Purpose: to press on the end of a shooting bag and tilt inwards as a thumb screw is turned. It lives in an upright support; heights are from the support's foot, depths from its bag-side face.

- Channel in the support: 36 mm wide, 6.2 mm deep, 46 mm high. Upright, the part should not stand out of it.
- Hinge: a slotted spring pin, 3 mm deep and 3.7 mm up. It is held in 3 mm holes on both sides and springs open to as much as 3.5 mm between them.
- Thumb screw: 6.35 mm across, 34.5 mm up, pushing from behind.
- Tilt at least 25 degrees, and swing freely.
- Force 100 N.
- Dust and rain; no lubrication. 2,000 a year.

I fill the channel with a flat plate, 6 mm thick and 35.7 mm wide, which leaves 0.3 mm in width to swing. It reaches the support's top, so the bag gets the largest face. The lower end is rounded at 3 mm about the hinge and clears the foot by 0.7 mm at any tilt.

The hinge hole is 3.6 mm, not 3, because the pin opens up between the cheeks and would otherwise seize the part. That leaves 1.2 mm of wall, enough for a load spread along 35 mm.

As the plate tilts, the screw's tip climbs it by about 3 mm at 25 degrees. A recess 8 mm wide, 16 mm long and 2 mm deep in the back lets the tip climb but not wander sideways.

It is milled from 6061 and tumbled so that it cannot cut the bag.

The part in FreeCAD (millimetres):

```python
"""Clamp shoe."""

import FreeCAD as App
import Part
from FreeCAD import Vector

SUPPORT_H = 46
CHANNEL_W = 36
SHOE_T = 6
SHOE_W = CHANNEL_W - 0.3
HINGE_Z = 3.7
SHOE_BORE = 3.6  # between the cheeks the ISO 8752 pin springs open to 3.3 to 3.5
THUMB_Z = 34.5
RECESS_W, RECESS_L, RECESS_DEPTH, RECESS_Z = 8, 16, 2, THUMB_Z + 1.5

y0 = -SHOE_W / 2
p1 = Vector(0, y0, HINGE_Z)
p2 = Vector(0, y0, SUPPORT_H)
p3 = Vector(SHOE_T, y0, SUPPORT_H)
p4 = Vector(SHOE_T, y0, HINGE_Z)
shoe_wire = Part.Wire([
    Part.LineSegment(p1, p2).toShape(),
    Part.LineSegment(p2, p3).toShape(),
    Part.LineSegment(p3, p4).toShape(),
    Part.Arc(p4, Vector(SHOE_T / 2, y0, HINGE_Z - SHOE_T / 2), p1).toShape(),
])
shoe = Part.Face(shoe_wire).extrude(Vector(0, SHOE_W, 0))

r = RECESS_W / 2
z_low = RECESS_Z - RECESS_L / 2 + r
z_high = RECESS_Z + RECESS_L / 2 - r
q1 = Vector(SHOE_T, -r, z_low)
q2 = Vector(SHOE_T, r, z_low)
q3 = Vector(SHOE_T, r, z_high)
q4 = Vector(SHOE_T, -r, z_high)
recess_wire = Part.Wire([
    Part.Arc(q1, Vector(SHOE_T, 0, z_low - r), q2).toShape(),
    Part.LineSegment(q2, q3).toShape(),
    Part.Arc(q3, Vector(SHOE_T, 0, z_high + r), q4).toShape(),
    Part.LineSegment(q4, q1).toShape(),
])
recess = Part.Face(recess_wire).extrude(Vector(-RECESS_DEPTH, 0, 0))

bore = Part.makeCylinder(
    SHOE_BORE / 2, 2 * SHOE_W, Vector(SHOE_T / 2, -SHOE_W, HINGE_Z), Vector(0, 1, 0)
)

result = shoe.cut(recess).cut(bore)
Part.show(result)
```
